For the tip of a pallet truck's fork: something to close the hollow fork at its end, lead it into a pallet without catching, and shield the sensor inside.

Datum: the fork's top face, its centre line and its heel.

- The fork is a downward-open channel of 6 mm steel, 185 wide and 60 deep. Its sides end 860 mm from the heel. The top sheet runs on, narrowing, to 1,149.
- Overall fork length is 1,150.
- A sensor with an 18 mm barrel looks straight ahead, on the centre line, 24 below the top face. Its face stands at 1,147.
- The drive can push the tip against a pallet block with up to 3.5 kN.
- Nothing may hang lower than the channel's sides.
- Indoor use, painted with the fork.
- 300 a year.

A strip on edge does all of this: one 4 mm band of S235, cut flat by laser, rolled round the tip and welded under the top sheet.

The band is 52 mm high. It starts under the 6 mm sheet and ends 2 mm above the lower edge of the channel's sides, so it cannot drag first. From 185 mm wide it narrows at 9 degrees a side. This lets the fork enter a pallet opening somewhat off centre and slide along the block.

The front corners have a 42 mm radius, with a flat about 20 mm wide between them. That flat takes the sensor's window, a 20 mm hole, which leaves 1 mm round the barrel and lets its face sit 3 mm back, out of reach of the pallet. A push of 3.5 kN runs back along two walls of 4 x 52 mm at 8 MPa.

The part in CadQuery (millimetres):

```python
"""Fork nose."""

import math
import cadquery as cq

FORK = (185, 1150, 60)
FORK_T = 6
FORK_NOSE_T = 4
FORK_TOP = 86
FORK_TAPER = 290
FORK_TIP_R = 42
EYE_Z = 62
EYE_WINDOW = 20


def both(half):
    """A symmetric outline from its right half."""
    return [*half, *((-x, y) for x, y in reversed(half))]


TAPER_Y = FORK[1] - FORK_TAPER
END = (FORK[0] / 2, TAPER_Y + 1)
TIP = (FORK_TIP_R + 4, FORK[1])
LEAN = math.atan2(END[0] - TIP[0], TIP[1] - END[1])  # of the sides, from y

# The bent sheet's outer face, and its inner face one thickness in
OUTER = both([END, TIP])
INNER = both([
    (END[0] - FORK_NOSE_T * math.cos(LEAN), END[1] - FORK_NOSE_T * math.sin(LEAN)),
    (TIP[0] - FORK_NOSE_T * math.tan(math.pi / 4 - LEAN / 2), TIP[1] - FORK_NOSE_T),
])

nose = (
    cq.Workplane("XY")
    .workplane(offset=-FORK[2] + 2)
    .polyline([*OUTER, *reversed(INNER)])
    .close()
    .extrude(FORK[2] - 2 - FORK_T)
)

# Inner bends first, so that the outer ones have metal to run in
nose = nose.edges("|Z").edges(">>Y[-2]").fillet(FORK_TIP_R - FORK_NOSE_T)
nose = nose.edges("|Z").edges(">Y").fillet(FORK_TIP_R)

eye_window = (
    cq.Workplane("XZ", origin=(0, FORK[1], EYE_Z - FORK_TOP))
    .circle(EYE_WINDOW / 2)
    .extrude(8)
)

result = nose.cut(eye_window)
```
